The tank feeds a mist disc in a toy's tail. It must hold 4 ml, sealed, lying 17 degrees nose-down. 100,000 a year.

Datum: the nose face and the tank's axis, mm.
- Disc 16 x 0.6, between two rings of 1.5 cord, each squeezed to 1.2. The nozzle clamps them with a spigot 16.18 across and 1.0 long; its 19.2 flange covers the nose. The disc's leads leave upward.
- A wick, 5 across and 16 long, presses on the disc from behind.
- A lid laps 2.5 into the rear end, 26 back.
- The tail leaves a radius of 10.5 at the nose and 14 from 10.5 back, less room for wires. A rib stops forward movement at 10.25 back.
- Filling is from the right, toy on its side: a 7.6 hole, 16.5 back and 4 below the axis, in a recess whose floor is 17.2 out. The plug's bead is 5.6. Overflow must stay outside the tail.

Nozzle, lid and tail have to be joined watertight, and ABS can be solvent cemented to ABS. The tank is injection moulded with 1.4 mm walls, open at the rear for its core.

The seat for the disc is 4.0 mm deep: 1.0 for the spigot, 2.4 for the squeezed rings and 0.6 for the disc. A notch in its upper rim lets the leads out in front of the rear ring. Behind it a sleeve guides the wick.

The nose is 19.2 mm across and the barrel 23 mm, so the shoulder between them meets the tail's rib. Barrel and nose hold 4.4 + 1.3 ml, less about 0.6 for sleeve, wick and lid.

The filler neck, 7.4 mm across, ends 17.8 mm out, 0.6 mm proud of the recess, so spills stay outside. A slide forms it.

The part in build123d (millimetres):

```python
"""Water tank."""

import math
from build123d import *

WALL = 1.4
DRAFT = 1.0
FINE_DRAFT = 0.6  # ribs, bosses and deep pockets
CORNER, ROOT = 0.7, 0.4  # radii of inside corners between walls, and at the roots of ribs and bosses
STINGER_SPIGOT = 1
TANK_L, TANK_D, TANK_NOSE, TANK_STEP = 26, 23, 19.2, 10.5
MIST_DISC_D = 16
MIST_DISC_T = 0.6
SQUEEZED_CORD = 1.2
SEAT_DEPTH = STINGER_SPIGOT + 2 * SQUEEZED_CORD + MIST_DISC_T
WICK_D = 5
FILL_D, FILL_Y, FILL_Z, FILL_X, FILL_NECK = 5, -4, -16.5, 17.8, 7.4  # the neck reaches out through the tail's wall, so that what runs over stays outside


def lean(height, angle=DRAFT):
    return abs(height) * math.tan(math.radians(angle))


def rect(x0, x1, y0, y1):
    return [(x0, y0), (x1, y0), (x1, y1), (x0, y1)]


def inset(outline, distance):
    """The outline offset inward, with mitred corners."""
    sides = [Vector(b[0] - a[0], b[1] - a[1]) for a, b in zip(outline, outline[1:] + outline[:1])]
    hand = math.copysign(1, sum(p[0] * side.Y - p[1] * side.X for p, side in zip(outline, sides)))
    normals = [Vector(-side.Y, side.X).normalized() * hand for side in sides]
    moves = [(a + b) * distance / (1 + a.dot(b)) for a, b in zip(normals[-1:] + normals, normals)]
    return [(x + move.X, y + move.Y, *mark) for (x, y, *mark), move in zip(outline, moves)]


def facets(rings, curved=()):
    """A ruled loft through rings of points in space, with true planes where it can; curved: the places in a ring that lie on curves."""
    count = len(rings[0])
    corners = [k for k in range(count) if k not in curved]
    runs = [[k % count for k in range(a, b + 1)] for a, b in zip(corners, corners[1:] + [corners[0] + count])]
    rings = [[Vector(p) for p in ring] for ring in rings]
    rims = [[Edge.make_spline([ring[k] for k in run], parameters=list(range(len(run)))) if len(run) > 2 else Edge.make_line(ring[run[0]], ring[run[1]]) for run in runs] for ring in rings]
    faces = [Face(Wire(rims[0])), Face(Wire(rims[-1]))]
    for lower, upper in zip(rims, rims[1:]):
        for run, low, up in zip(runs, lower, upper):
            a, b, c, d = low @ 0, low @ 1, up @ 1, up @ 0
            flat = len(run) == 2 and abs((c - a).cross(d - b).normalized().dot(b - a)) < 1e-7
            faces.append(Face(Wire.make_polygon([a, b, c, d])) if flat else Face.make_surface_from_curves(low, up))
    return Solid(Shell(faces))


def tiers(levels, plane=Plane.XY):
    """A loft through (height, outline) levels."""
    return facets([[plane.from_local_coords((x, y, z)) for x, y, *_ in outline] for z, outline in levels], [k for k, p in enumerate(levels[0][1]) if len(p) > 2])


def pad(outline, z0, z1, draft=DRAFT, plane=Plane.XY):
    """The outline at z0, extruded to z1 with draft."""
    return tiers([(z0, outline), (z1, inset(outline, lean(z1 - z0, draft)))], plane)


def sharp_edges(solid, way=1, least=25):
    """The edges at which its faces meet in an inside (1) or outside (-1) corner that turns by least degrees or more."""
    sides, found = {}, ShapeList()
    for face in solid.faces():
        for edge in face.edges():
            sides.setdefault(edge, []).append(face)
    for edge, faces in sides.items():
        at = edge @ 0.5
        m, n = faces[0].normal_at(at), faces[-1].normal_at(at)
        if m.get_angle(n) > least and faces[0].distance_to(at + (n - m * m.dot(n)).normalized() * 0.03 * way) < 0.01:
            found.append(edge)
    return found


def cup(at, d, mouth, floor, radius=CORNER):
    """A round pocket whose floor is rounded."""
    tool = post(at, d, mouth, floor)
    return tool.fillet(radius, tool.edges().group_by(Axis.Z)[-1 if floor > mouth else 0])


def rooted(solid, level, radius=ROOT, plane=Plane.XY):
    """A rib or boss that rises from a flat wall at that level, with a fillet round its root."""
    box = plane.to_local_coords(solid).bounding_box()
    sunk = -2 if box.center().Z > level else 2
    wall = pad(rect(box.min.X - 3, box.max.X + 3, box.min.Y - 3, box.max.Y + 3), level, level + sunk, 0, plane)
    joined = solid.fuse(wall)
    return joined.fillet(radius, [edge for edge in sharp_edges(joined) if abs(plane.to_local_coords(edge @ 0.5).Z - level) < 1e-4]).cut(wall).solid()


def post(at, d, z0, z1, draft=FINE_DRAFT, plane=Plane.XY):
    """A boss or core pin from z0 to its free end at z1, where it is d across."""
    base = Plane(plane.from_local_coords((at[0], at[1], z0)), plane.x_dir, plane.z_dir * math.copysign(1, z1 - z0))
    return Solid.make_cone(d / 2 + lean(z1 - z0, draft), d / 2, abs(z1 - z0), base) if draft else Solid.make_cylinder(d / 2, abs(z1 - z0), base)


def lead_in(at, d, mouth, way, size=0.3, plane=Plane.XY):
    """The chamfer at the mouth of a hole that runs up (1) or down (-1) from there."""
    return post(at, d, mouth, mouth + way * size, 45, plane)


def cut(*tools):
    add(list(tools), mode=Mode.SUBTRACT)


def turned(*profile, mode=Mode.ADD):
    """Revolves a profile of (radius, z) about z; a third number rounds that corner."""
    with BuildSketch(Plane.XZ) as section:
        Polygon(*[corner[:2] for corner in profile], align=None)
        for r, z, radius in (corner for corner in profile if len(corner) > 2):
            fillet(section.vertices().sort_by_distance((r, z, 0))[0], radius)
    revolve(section.sketch, Axis.Z, mode=mode)


def tank_outside(grow=0.0):
    with BuildPart() as tank:
        r, nose = TANK_D / 2 + grow, TANK_NOSE / 2 + grow
        turned((0, 0), (nose - 0.1, 0), (nose, grow - TANK_STEP, CORNER - grow), (r - 0.2, grow - TANK_STEP - 0.2, CORNER + grow), (r, -TANK_L), (0, -TANK_L))
    return tank.part


def tank_inside(wall):
    with BuildPart() as water:
        r, nose = TANK_D / 2 - wall, TANK_NOSE / 2 - wall
        turned((0, -SEAT_DEPTH - wall), (nose - 0.2, -SEAT_DEPTH - wall, CORNER), (nose - 0.1, -TANK_STEP - wall, CORNER), (r - 0.2, -TANK_STEP - 0.2 - wall, CORNER), (r, -TANK_L - 1), (0, -TANK_L - 1))
    return water.part


def fill_hole():
    at = (FILL_Y, FILL_Z)
    return post(at, FILL_D - 0.15, -FILL_X, -6.5, plane=Plane.YZ).fuse(lead_in(at, FILL_D, -FILL_X, 1, 0.5, Plane.YZ))


with BuildPart() as tank:
    add([tank_outside(), post((FILL_Y, FILL_Z), FILL_NECK, -5, -FILL_X, plane=Plane.YZ)])
    fillet(sharp_edges(tank.part), ROOT)
    cut(tank_inside(WALL), cup((0, 0), MIST_DISC_D + 0.25, 0, -SEAT_DEPTH), fill_hole())
    add(rooted(post((0, 0), WICK_D + 2.3, -SEAT_DEPTH - 0.7, -SEAT_DEPTH - 6), -SEAT_DEPTH - WALL, CORNER))  # the wick's sleeve
    cut(post((0, 0), WICK_D + 0.15, -SEAT_DEPTH - 7, 0), pad(rect(-1.3, 1.3, 7.5, 10.5), 1, 1.1 - SEAT_DEPTH))  # and a way for the disc's leads

result = tank.part
```
